Users of our syringe pump must be able to set by hand where delivery ends, and that point has to hold even if a wrong volume was keyed in. We want a stop that they slide along a guide rod and lock with a 2.5 mm hex key.

The rod is ground stainless, 5.97 mm in diameter, with its axis 11 mm above the deck. The pusher runs along it into the stop, with up to 235 N before the motor stalls. The button of a 60 ml plunger passes 14 mm from the rod's axis. When that syringe is empty, only 13 mm remain between the pusher and the fixed block at the rod's end, and the stop must fit in there.

The rod carries a film of oil (friction 0.15) and must not be marked. Splashes and 70% ethanol are normal. We need 1,200 a year.

Grip without marking the rod calls for a clamping ring, not a set screw. An M3 socket screw at 0.9 N m pulls with about 900 / (0.2 x 3) = 1,500 N. The two halves then hold with some 2 x 0.15 x 1,500 = 450 N, against 235 N from the pusher.

The ring is 10 mm long, so it fits the 13 mm that an empty 60 ml syringe leaves. Its 19 mm diameter clears the deck by 1.5 mm and has room for the screw beside the 6 mm bore.

The slit is 0.8 mm wide. It runs on past the bore and leaves a 2.5 mm web as a hinge; ending at the bore it would leave a much stiffer 6.5 mm. The screw's head sits in a 6 mm counterbore, and the far half is tapped. The head's seat lies 3 mm from the middle of the slit. At 4 mm the head's edge would stand 11.2 mm from the rod's axis, and when the loose ring is turned head down it would rub on the deck by 0.2 mm. At 3 mm the head reaches 10.6 mm and clears the deck by 0.4 mm, or by 0.1 mm with the screw a full turn loose.

I turn it from stainless 303, which stands ethanol uncoated, then drill, tap and slit it.

CAD program (build123d, mm):

```python
"""Stop collar."""

from build123d import *

ROD_D = 6
COLLAR_D = 19
COLLAR_L = 10
SLIT = 0.8
SLIT_BACK = 7
PINCH_AT = 6
PINCH_SEAT = 3  # deep enough for the screw's head to clear the deck
UP = (Align.CENTER, Align.CENTER, Align.MIN)
CUT = Mode.SUBTRACT


def round_bar(d, start, end, plane=Plane.XY, at=((0, 0),), mode=Mode.ADD):
    """Cylinders along the plane's normal, from start to end."""
    with Locations([plane.location * Pos(u, v, start) for u, v in at]):
        Cylinder(d / 2, end - start, align=UP, mode=mode)


def slab(w, h, start, end, at=((0, 0),), mode=Mode.ADD):
    with Locations([(u, v, start) for u, v in at]):
        Box(w, h, end - start, align=UP, mode=mode)


screw = [(PINCH_AT, COLLAR_L / 2)]
with BuildPart() as p:
    round_bar(COLLAR_D, 0, COLLAR_L)
    chamfer(p.edges().filter_by(GeomType.CIRCLE), 0.4)
    round_bar(ROD_D, 0, COLLAR_L, mode=CUT)
    slab(COLLAR_D, SLIT, 0, COLLAR_L, [(COLLAR_D / 2 - SLIT_BACK, 0)], CUT)
    round_bar(3, -COLLAR_D, 0, Plane.XZ, screw, CUT)
    round_bar(3.4, 0, COLLAR_D, Plane.XZ, screw, CUT)
    round_bar(6, PINCH_SEAT, COLLAR_D, Plane.XZ, screw, CUT)

result = p.part
```
